Thirteen of these join the two brass parts of each roller-bearing cage, so 260,000 are needed a year. Taking the joint face as datum, one part has a blind hole 1.9 mm in diameter and 7 mm deep, with a flat floor and a mouth opened to 2.2 mm; no more than 0.88 mm of brass separates it from a roller pocket. The other part is 3 mm thick, with a 2.2 mm hole countersunk at 90 degrees to 3.8 mm on its far side. The far side must end flush, and only that side can be reached once the parts are together. The cage turns at up to 1,600 rpm in oil at 100 °C, with light axial pushes from the rollers.

Only one end can be headed, so the other has to grip by itself. The foot is 2 mm wire, knurled, which is 0.1 mm tight in the hole over most of its 7 mm length. A 0.3 mm chamfer leads it in. It stands on the hole's floor, which takes the heading force.

The tail is upset to fill the 2.2 mm hole and the countersink, ending flush as a 3.8 mm head 0.8 mm deep. That space holds 14.2 mm³, or 4.5 mm of 2 mm wire, so the tail, with a chamfered end, must stand about 1.6 mm proud before heading.

Annealed C10C steel upsets without cracking and at low force, which spares the thin brass. At this number the blanks are cropped and chamfered in a heading die, knurled, tumbled and oiled. The knurl's grip is the weak point, and a pull test must prove it.

The part in FreeCAD (millimetres):

```python
"""Cage rivet, as riveted. z = 0 is the rollers' mid-length; the joint face is at z = BAR_END, with the foot above it.

The comb is the part with the blind holes, which are in the bars between its pockets; the cover is the countersunk part.
"""

import FreeCAD as App
import Part
from FreeCAD import Vector

ROLLER_L = 19
CAGE_SIDE = 3  # thickness of the comb's back, and of the cover
POCKET_PLAY = 0.2  # across and along a roller
RIVET_D = 2  # wire; its foot is knurled
RIVET_CHAMFER = 0.3  # leads the foot into the bar, and the cover onto the tail
SEAT_DEPTH = 7  # the flat floor backs the rivet while it is headed
COVER_HOLE = 2.2  # riveting swells the shank to fill it
HEAD_D = 3.8  # 90 degree rivet head, flush with the cover
POCKET_L = ROLLER_L + POCKET_PLAY
CAGE_W = POCKET_L + 2 * CAGE_SIDE
BAR_END = -POCKET_L / 2

profile = Part.makePolygon(
    [
        Vector(0, 0, -CAGE_W / 2),
        Vector(HEAD_D / 2, 0, -CAGE_W / 2),
        Vector(COVER_HOLE / 2, 0, -CAGE_W / 2 + (HEAD_D - COVER_HOLE) / 2),
        Vector(COVER_HOLE / 2, 0, BAR_END),
        Vector(RIVET_D / 2, 0, BAR_END),
        Vector(RIVET_D / 2, 0, BAR_END + SEAT_DEPTH - RIVET_CHAMFER),
        Vector(RIVET_D / 2 - RIVET_CHAMFER, 0, BAR_END + SEAT_DEPTH),
        Vector(0, 0, BAR_END + SEAT_DEPTH),
        Vector(0, 0, -CAGE_W / 2),
    ]
)
rivet = Part.Face(profile).revolve(Vector(0, 0, 0), Vector(0, 0, 1), 360)

result = rivet
Part.show(result)
```
